- Side wall of a rover's body, through which the battery is changed and plugs are reached. 3 a year.
- Datum: x = 0 is mid-length, y = 0 the body's lower edge.
- End blocks stand 598 mm apart; the lid's underside is at y = 103.
- Rails behind the plate: y = 0 to 18 and 91 to 103.
- M3 screws at y = 97: x = 0, ±183, ±218, ±253. At y = 9: x = 0, ±123, ±253. Into cross bars at (±78, 60).
- Battery end: x = ±40, y = 20 to 87; it slides straight out.
- Hatch outside: x = ±258, y = 14 to 93.5. Its six M3 screws are at (±252, 54), (±78, 33) and (±78, 80), and need threads in this plate.
- Load: the hatch presses outward with about 150 N.

The wall should be as open as possible and still tie rails, bars and hatch together. Flat 5052 sheet, 2 mm thick and laser-cut, does that without tooling.

Three openings run from y = 19 to 90, so they stop 1 mm short of the rails and the rails back the strips that remain. The middle one is 132 mm wide. The battery passes with 1 mm below and 3 mm above, and fingers fit beside it on both sides. The outer two are 155 mm wide, for plugs and fuses. All corners have a 6 mm radius.

Webs 24 mm wide stand between them, just where cross bars and hatch screws need metal.

The sheet is too thin for M3 threads, so the hatch screws get 4.2 mm holes for clinch nuts. The plate is 597.6 mm long, with 0.2 mm free at each block.

CAD program (build123d, mm):

```python
"""Open side plate. The battery slides out through the middle opening; a hand reaches plugs and fuses through the others."""

from build123d import *

AXLE_Y = 318
EAR_HALF = 19
BODY_LOW = 212
BODY_HIGH = 317
SHEET = 2
BODY_END = AXLE_Y - EAR_HALF
TOP_RAIL_H = 12
LOW_RAIL_H = 18
TOP_RAIL_Z = BODY_HIGH - SHEET - TOP_RAIL_H / 2
LOW_RAIL_Z = BODY_LOW + LOW_RAIL_H / 2
TOP_SCREW_Y, LOW_SCREW_Y = (-253, -218, -183, 0, 183, 218, 253), (-253, -123, 0, 123, 253)
BAR_Y = 78
BAR_Z = 272
OPENING_Z = (231, 302)
OPENINGS = ((-66, 66), (90, 245))
HATCH_SCREWS = [(s * y, z) for y, z in ((252, 266), (BAR_Y, 245), (BAR_Y, 292)) for s in (1, -1)]
CLEAR = {2: 2.4, 2.5: 2.9, 3: 3.4, 4: 4.5}
CLINCH_D = 4.2  # hole for self-clinching M3 nuts and standoffs
Z = Vector(0, 0, 1)
DOWN = (Align.CENTER, Align.CENTER, Align.MAX)
CUT = Mode.SUBTRACT


def facing(point, normal=Z):
    """A place on a face, with z out of the metal."""
    return Location(Plane(point, z_dir=normal))


def drilled(places, d, depth, lead=0):
    with Locations(*places):
        Cylinder(d / 2, depth, align=DOWN, mode=CUT)
        if lead:
            Cone(d / 2, d / 2 + lead, lead, align=DOWN, mode=CUT)


def windows(boxes, z0, z1, radius=6):
    with BuildSketch(Plane.XY.offset(z0)) as holes:
        for x0, x1, y0, y1 in boxes:
            with Locations(((x0 + x1) / 2, (y0 + y1) / 2), (-(x0 + x1) / 2, (y0 + y1) / 2)):
                RectangleRounded(x1 - x0, y1 - y0, radius)
    extrude(holes.sketch, z1 - z0, mode=CUT)


def side_screws():
    return [(y, TOP_RAIL_Z) for y in TOP_SCREW_Y] + [(y, LOW_RAIL_Z) for y in LOW_SCREW_Y] + [(s * BAR_Y, BAR_Z) for s in (1, -1)]


def make_side_plate():
    """x runs along the body, y is the height above the floor."""
    with BuildPart() as plate:
        with Locations((0, BODY_LOW, 0)):
            Box(2 * BODY_END - 0.4, BODY_HIGH - SHEET - BODY_LOW, SHEET, align=(Align.CENTER, Align.MIN, Align.MIN))
        drilled([facing((y, z, SHEET)) for y, z in side_screws()], CLEAR[3], SHEET)
    return plate.part


with BuildPart() as plate:
    add(make_side_plate())
    windows([(*ends, *OPENING_Z) for ends in OPENINGS], 0, SHEET)
    drilled([facing((y, z, SHEET)) for y, z in HATCH_SCREWS], CLINCH_D, SHEET)

result = plate.part
```
